A pen's pocket clip is rooted in its push button and slides along the barrel with it. Datum: the front edge of the clip's root; heights are from the pen's axis.

- Button shell: two flat seats at height 4.0 mm, from 0.4 mm ahead to 4.9 mm behind. In them, slots 0.8 mm wide, 2.78 mm apart, run from 0.45 to 2.75 mm behind and open into a 7.5 mm bore. A stem pressed in later leaves 0.57 mm against that bore.
- Barrel: 10.2 mm across; its end, slanted by 27 degrees, is 5.3 mm ahead on the axis, shortest under the clip. The clip advances 6.2 mm.
- Grip on cloth: at least 1 N at rest; a 2 mm hem without permanent set. Play in the button takes up about 0.4 mm.
- It must slip easily over cloth, and look mirror bright.
- 2,000,000 a year, with no trimming by hand.

Half-hard stainless 304 strip, 0.61 mm thick, passes the slots and polishes bright without plating. The clip is blanked to size and folded in one stroke, its side bends across the rolling direction.

It is 4 mm wide and 41.5 mm long. The foot touches the barrel about 31 mm ahead of the root, where the arm's rate is about 1.6 N/mm. The bow is formed 1.3 mm too deep; less 0.4 mm of play, that gives some 1.5 N at rest. A 2 mm hem takes about 4.5 N and bends the arm to 620 MPa, with an estimated 750 MPa at the knee's edge. The strip's proof stress is 760 MPa; annealed strip would take a set.

Two folded ears make the foot, with a sloping front that rides over cloth. At the root, two legs stand on the seats, and their 1.8 mm tabs are clinched outward inside the bore.

The model, in FreeCAD:

```python
"""Clip. As it sits on the pen, or as formed: bowed further, and with straight tabs.

The foot is preloaded by 1.3: as fitted it is drawn 0.3 into the barrel, and the bow as formed adds 1.
"""

import FreeCAD as App
import Part
from FreeCAD import Vector
from math import acos, cos, degrees, pi, sin, sqrt, tan

BODY_D = 10.2
SHELL_BORE = 7.5
CLIP_T, CLIP_EDGE_R = 0.61, 1.5
CLIP_W = 4
ARM_L, ARM_DEPTH, LEG_L, KNEE_R = 37, 0.8, 4.5, 2
BOW_R, BOW_X, BOW_TOP = 260, -3, 8.3
FOOT_X, FOOT_L, FOOT_R, FOOT_LEAD, TIP_Z = -31.5, 1.2, 0.8, 3, 5.5
FREE_BOW_R, FOOT_SINK = 155, 0.3
TAB_X, TAB_L, TAB_H, TAB_R = 0.7, 1.8, 2.5, 0.9  # a tab on each leg, clinched outward against the shell's bore
LEG_GAP = CLIP_W - 2 * CLIP_T
FOOT_Z = sqrt(BODY_D**2 - LEG_GAP**2) / 2 - FOOT_SINK
HEEL_Z = 4  # the legs stand flat on two seats in the shell


def clip_back(x, bow_r):
    """The height of the clip's back."""
    return BOW_TOP - bow_r + sqrt(bow_r**2 - (x - BOW_X) ** 2)


def lines(*points):
    return Part.makePolygon(list(points)).Edges


def cross_arc(center, r, start, end):
    """An arc across the clip, in the YZ plane through its center; angles in radians from +Y."""
    a, b, c = (center + Vector(0, r * cos(t), r * sin(t)) for t in (start, (start + end) / 2, end))
    return Part.Arc(a, b, c).toShape()


def clip_form(inset, bow_r):
    """All that lies under the clip's bowed back and spoon end, inset from its outer face."""
    front, rear = ((x - BOW_X) / bow_r for x in (CLIP_W / 2 - ARM_L, 2 * LEG_L))
    w, h, r = CLIP_W / 2 - inset, BOW_TOP - inset, CLIP_EDGE_R - inset
    bow_center = Vector(BOW_X, 0, BOW_TOP - bow_r)

    def at(y, z):
        return Vector(BOW_X, y, z)

    # Both are drawn at the top of the bow, then swung to its front end
    right = cross_arc(at(w - r, h - r), r, pi / 2, 0)
    left = cross_arc(at(r - w, h - r), r, pi, pi / 2)
    half = Part.Wire([right] + lines(at(w, h - r), at(w, 0), at(0, 0), at(0, h), at(w - r, h)))
    spoon = Part.Face(half).revolve(at(0, 0), Vector(0, 0, 1), 180)
    whole = Part.Wire(
        [right]
        + lines(at(w, h - r), at(w, 0), at(-w, 0), at(-w, h - r))
        + [left]
        + lines(at(r - w, h), at(w - r, h))
    )
    bow = Part.Face(whole).revolve(bow_center, Vector(0, 1, 0), degrees(rear - front))
    return spoon.fuse(bow).rotated(bow_center, Vector(0, 1, 0), degrees(front))


fitted = True

bow_r = BOW_R if fitted else FREE_BOW_R


def side(x, z):
    return Vector(x, -CLIP_W, z)


def bowed(x, z):
    return side(x, z + clip_back(x, bow_r) - clip_back(x, BOW_R))


def arm_edge(x):
    return side(x, clip_back(x, bow_r) - ARM_DEPTH)


outer, inner = clip_form(0, bow_r), clip_form(CLIP_T, bow_r)
top, front = BOW_TOP + 1, -ARM_L - 1

# The rim, from the side: foot, arm, knee and heel; the arm's edge is drawn level
arm_start, arm_end = arm_edge(FOOT_X + FOOT_L + FOOT_R), arm_edge(-KNEE_R)
arm_r = bow_r - ARM_DEPTH
chord = arm_end - arm_start
rise = arm_r - sqrt(arm_r**2 - (chord.Length / 2) ** 2)
arm_mid = (arm_start + arm_end) * 0.5 + Vector(-chord.z, 0, chord.x) * (rise / chord.Length)

dip = (-KNEE_R - BOW_X) / bow_r  # the arm's slope where the knee begins
knee_center = arm_end - Vector(sin(dip), 0, cos(dip)) * KNEE_R
knee_mid = knee_center + Vector(sin(dip + pi / 4), 0, cos(dip + pi / 4)) * KNEE_R
knee_end = knee_center + Vector(cos(dip), 0, -sin(dip)) * KNEE_R

rim = Part.Wire(
    lines(
        bowed(front, TIP_Z),
        bowed(FOOT_X - FOOT_LEAD, TIP_Z),
        bowed(FOOT_X, FOOT_Z),
        bowed(FOOT_X + FOOT_L, FOOT_Z),
        arm_start,
    )
    + [
        Part.Arc(arm_start, arm_mid, arm_end).toShape(),
        Part.Arc(arm_end, knee_mid, knee_end).toShape(),
    ]
    + lines(
        knee_end,
        side(0, HEEL_Z),
        side(LEG_L, HEEL_Z),
        side(LEG_L, top),
        side(front, top),
        bowed(front, TIP_Z),
    )
)
rim = Part.Face(rim).extrude(Vector(0, 2 * CLIP_W, 0))
foot_edges = [
    e
    for e in rim.Edges
    if e.BoundBox.YLength > CLIP_W
    and FOOT_X - FOOT_LEAD - 0.1 < e.CenterOfMass.x < FOOT_X + FOOT_L + 0.1
]
rim = rim.makeFillet(FOOT_R, foot_edges)
clip = outer.cut(inner).common(rim)

# The tabs
tab_out, tab_in = CLIP_W / 2, CLIP_W / 2 - CLIP_T


def tab_at(y, z):
    return Vector(TAB_X, y, z)


if fitted:
    bore_r, lay_r = SHELL_BORE / 2, (SHELL_BORE - CLIP_T) / 2
    splay = acos((CLIP_W / 2 + TAB_R) / (SHELL_BORE / 2 + TAB_R))
    bend_z = (CLIP_W / 2 + TAB_R) * tan(splay)
    stem, bend = HEEL_Z - bend_z, (TAB_R + CLIP_T / 2) * splay
    end = splay - (TAB_H - stem - bend) / lay_r
    face_r = bore_r - CLIP_T
    bore_center, bend_center = tab_at(0, 0), tab_at(CLIP_W / 2 + TAB_R, bend_z)
    tab = (
        lines(tab_at(tab_in, bend_z), tab_at(tab_in, HEEL_Z), tab_at(tab_out, HEEL_Z), tab_at(tab_out, bend_z))
        + [
            cross_arc(bend_center, TAB_R, pi, pi + splay),
            cross_arc(bore_center, bore_r, splay, end),
        ]
        + lines(
            tab_at(bore_r * cos(end), bore_r * sin(end)),
            tab_at(face_r * cos(end), face_r * sin(end)),
        )
        + [
            cross_arc(bore_center, face_r, end, splay),
            cross_arc(bend_center, TAB_R + CLIP_T, pi + splay, pi),
        ]
    )
else:
    tab = lines(
        tab_at(tab_in, HEEL_Z),
        tab_at(tab_out, HEEL_Z),
        tab_at(tab_out, HEEL_Z - TAB_H),
        tab_at(tab_in, HEEL_Z - TAB_H),
        tab_at(tab_in, HEEL_Z),
    )
tab = Part.Face(Part.Wire(tab)).extrude(Vector(TAB_L, 0, 0))

result = clip.multiFuse([tab, tab.mirror(Vector(0, 0, 0), Vector(0, 1, 0))]).removeSplitter()
Part.show(result)
```
